A portable pump unit of about 0.6 kg hangs from a rubber carrying strap, with one pivot on each side. Design the pivot. All distances are from the unit's middle plane, outward.

The case wall has an inner face at 53.7 mm and an outer seat at 56 mm. Its hole is 6.2 mm in diameter with a flat 2.6 mm from the centre. Outside the seat the wall is opened to 8.6 mm. Inside, 3 mm is free behind the wall, and small parts can be reached in from above while the case is open.

The strap is 2 mm thick, lies between 59.3 and 61.3 mm, and has a 7.6 mm eye. It swings through about 140° each way and should stay where it is put. One pivot may have to carry the whole 6 N for a moment. Yearly need is 60,000.

The strap should turn on the pivot while the pivot stands still in the wall. So the 6 mm stem has a flat, 2.5 mm from its centre, that keys into the hole, and the strap runs on an 8 mm journal. The 7.6 mm eye is stretched by 0.4 mm, and that grip holds the strap at any angle.

The journal's shoulder rests on the seat at 56 mm, and a 16 mm head, 2.4 mm thick with a rounded edge, keeps the strap on. Inside the wall a groove of 5 mm diameter takes a standard E-clip (DIN 6799), pushed on from above. The stem ends at 51 mm, within the free space.

With 6 N at the strap's middle, 4.3 mm from the seat, the stem bends at under 2 MPa, so ABS to match the case is enough. A 2.6 mm core hole runs up the middle to avoid sink marks in the head. Two slides form the groove.

The part in CadQuery (millimetres):

```python
"""Strap button. z is the distance from the unit's middle plane. An E-clip, pushed on from above, holds it behind the wall."""

import math
import cadquery as cq

WIDTH = 118
FIT = 0.1
DRAFT = 1
HANDLE_T = 2
HANDLE_GAP = 0.3
BUTTON_D, BUTTON_T, JOURNAL_D, STEM_D = 16, 2.4, 8, 6
SPOT_X, PAD_X, STEM_X = 56, 53.7, 51
E_CLIP_BORE = 5
E_CLIP_T = 0.7
E_CLIP_X = PAD_X - FIT - E_CLIP_T


def lathe(profile):
    """A solid about z from (radius, z) points, closed along the axis."""
    points = [(0, profile[0][1]), *profile, (0, profile[-1][1])]
    return cq.Workplane("XZ").polyline(points).close().revolve(360, (0, 0, 0), (0, 1, 0))


def tapered(diameter, z0, z1):
    """A round with draft, of that diameter at z0."""
    return lathe([(diameter / 2, z0), (diameter / 2 - (z1 - z0) * math.tan(math.radians(DRAFT)), z1)])


def stem_flat():
    """Cut from a button's stem, so that the button can't turn."""
    return cq.Workplane("XY", origin=(0, E_CLIP_BORE / 2, SPOT_X - 2 * STEM_D)).box(
        STEM_D, STEM_D, 2 * STEM_D, centered=(True, False, False))


under, stem, groove = WIDTH / 2 + HANDLE_GAP + HANDLE_T, STEM_D / 2, (E_CLIP_X - 0.05, PAD_X)
button = (
    lathe([(stem - 0.4, STEM_X), (stem, STEM_X + 0.5), (stem, groove[0]), (E_CLIP_BORE / 2, groove[0]), (E_CLIP_BORE / 2, groove[1]), (stem, groove[1]), (stem, SPOT_X),
           (JOURNAL_D / 2 - 0.3, SPOT_X), (JOURNAL_D / 2 - 0.05, SPOT_X + 0.5), (JOURNAL_D / 2, under), (BUTTON_D / 2, under), (BUTTON_D / 2 - 0.1, under + BUTTON_T)])
    .edges(">Z").fillet(1.2)
    .cut(stem_flat())
    .cut(tapered(2.6, STEM_X, under + 0.6))
)

result = button
```
